Design the rigid end of a flexible busbar trunking, which plugs into a joint sleeve made for 92 x 27.5 mm outside with 3 mm corners. Measure from the tip and from mid-height. The front must be open for assembly. A plastic cuff fills the section from 104 to 113 mm; its front, from 10.3 mm forward of mid-depth, is already flush. It takes 3.2 mm rivets at 108.5 mm: two in the back at ±30, one in each side 5.5 mm forward. A rubber gland fills 93 to 104 mm and needs a 75 mm front opening. An earth plate, 82.4 mm high with 1.5 mm corners, lies flush in the front from 72.8 to 93 mm and passes on a 250 N pull towards the tip. Press-in studs go in the back: M4 at 87 mm, ±32, and M5 at 31 mm, ±35.5. In the joint, a 78.3 mm high flange slides in between the front edges for 56 mm. The part carries earth current: it passes to the parts screwed down on the studs, and to a spring on the inside of each side, 14 mm wide and centred 3 mm forward of mid-depth, which rubs from the tip to its rest at about 31 mm. 10,000 a year.

Earth current, a thin wall and a precise outside all point to steel sheet. I take 1 mm galvanised DX51D from a progressive die, painted, with the earth seats masked.

The front edges fold into lips whose width follows what lies between them. They are 6.5 mm near the tip, which leaves the sliding flange 0.35 mm a side, and 8.5 mm at the gland. Beside the earth plate they drop to 4.5 mm, so the plate sits in a pocket. Inside its rounded corners the plate bears on 2.2 x 1 mm of each step: 250 / 4.4 = 57 MPa. Sloped transitions, 6 mm long, lead the lips into the joint.

Over the cuff the lips stop and the sides end 10.3 mm forward of mid-depth, so the cuff's own front stays flush. Four rivets share the pull at 63 N each, or 20 MPa on 1 mm of sheet.

The back also has a tapered notch at the tip and two 7 mm windows.

The model, in CadQuery:

```python
"""Channel. x runs towards the tip, which lies at x = 126: a distance from the tip is 126 - x. y = 0 is mid-depth, with the front at -y; z = 0 is mid-height."""

import cadquery as cq

HEIGHT, DEPTH, CORNER = 92, 27.5, 3  # mates with the range's straight lengths; IEC 61439-6 leaves the section to the maker
BACK = DEPTH / 2
SIDES = (1, -1)


def pair(x, z):
    return [(x, side * z) for side in SIDES]


TIP = 126
CUFF_END = 22
RIVET_X = 17.5
RIVET_Y = -5.5
RIVET_Z = 30
RIVET_HOLE = 3.3
SHEET, CHANNEL_START, TONGUE_Y = 1, 13, -10.3
LIP, KEY_LIP, GLAND_LIP, WIDE_END, LIP_FIT = 6.5, 4.5, 8.5, 66, 0.15  # the earth bridge is keyed in the wide lips
LIP_RAKE = 6  # leads each step of the lips into the sleeve
NOTCH_DEPTH, NOTCH_FLOOR, NOTCH_MOUTH = 20, 46, 80
WINDOW, WINDOW_X, WINDOW_Z = 7, 107, 37
GLAND_END = 33
BRIDGE_END = 53.2
LIP_EDGE = [(CUFF_END, GLAND_LIP), (GLAND_END - LIP_FIT, GLAND_LIP), (GLAND_END - LIP_FIT, KEY_LIP), (BRIDGE_END + LIP_FIT, KEY_LIP),
            (BRIDGE_END + LIP_FIT, GLAND_LIP), (WIDE_END - LIP_RAKE / 2, GLAND_LIP), (WIDE_END + LIP_RAKE / 2, LIP), (TIP - LIP_RAKE, LIP), (TIP, CORNER + SHEET)]
POST_X = 39
POST_Z = 32
POST_THREAD = 4
STUD_X = 95
STUD_Z = 35.5
STUD_D = 5
CHANNEL_HOLES = [(pair(RIVET_X, RIVET_Z), RIVET_HOLE), (pair(POST_X, POST_Z), POST_THREAD), (pair(STUD_X, STUD_Z), STUD_D)]


def across(x):
    """The plane across the run: sketch x is y, sketch y is z."""
    return cq.Workplane("YZ", origin=(x, 0, 0))


def facing(y):
    """The plane that looks to the front: sketch x is x, sketch y is z."""
    return cq.Workplane("XZ", origin=(0, y, 0))


def section(x, length, inset=0):
    """A length of the trunking's outline, made smaller by inset."""
    return (
        across(x)
        .rect(DEPTH - 2 * inset, HEIGHT - 2 * inset)
        .extrude(length)
        .edges("|X")
        .fillet(CORNER - inset)
    )


channel = section(CHANNEL_START, TIP - CHANNEL_START).cut(section(0, TIP, SHEET))
channel = channel.cut(facing(TONGUE_Y).center(CUFF_END / 2, 0).rect(CUFF_END, HEIGHT).extrude(DEPTH))

# open front
front = [(x, side * (lip - HEIGHT / 2)) for side in SIDES for x, lip in LIP_EDGE[::side]]
channel = channel.cut(facing(0).polyline(front).close().extrude(DEPTH))

channel = channel.cut(
    cq.Workplane("XY").center(RIVET_X, RIVET_Y).circle(RIVET_HOLE / 2).extrude(HEIGHT, both=True)
)

notch = pair(TIP - NOTCH_DEPTH, NOTCH_FLOOR / 2) + pair(TIP, -NOTCH_MOUTH / 2)
channel = channel.cut(facing(BACK).polyline(notch).close().extrude(SHEET))
channel = channel.cut(
    facing(BACK)
    .pushPoints(pair(WINDOW_X, WINDOW_Z))
    .rect(WINDOW, WINDOW)
    .extrude(SHEET)
    .edges("|Y")
    .fillet(1)
)
for places, diameter in CHANNEL_HOLES:
    channel = channel.cut(facing(BACK).pushPoints(places).circle(diameter / 2).extrude(SHEET))

result = channel
```
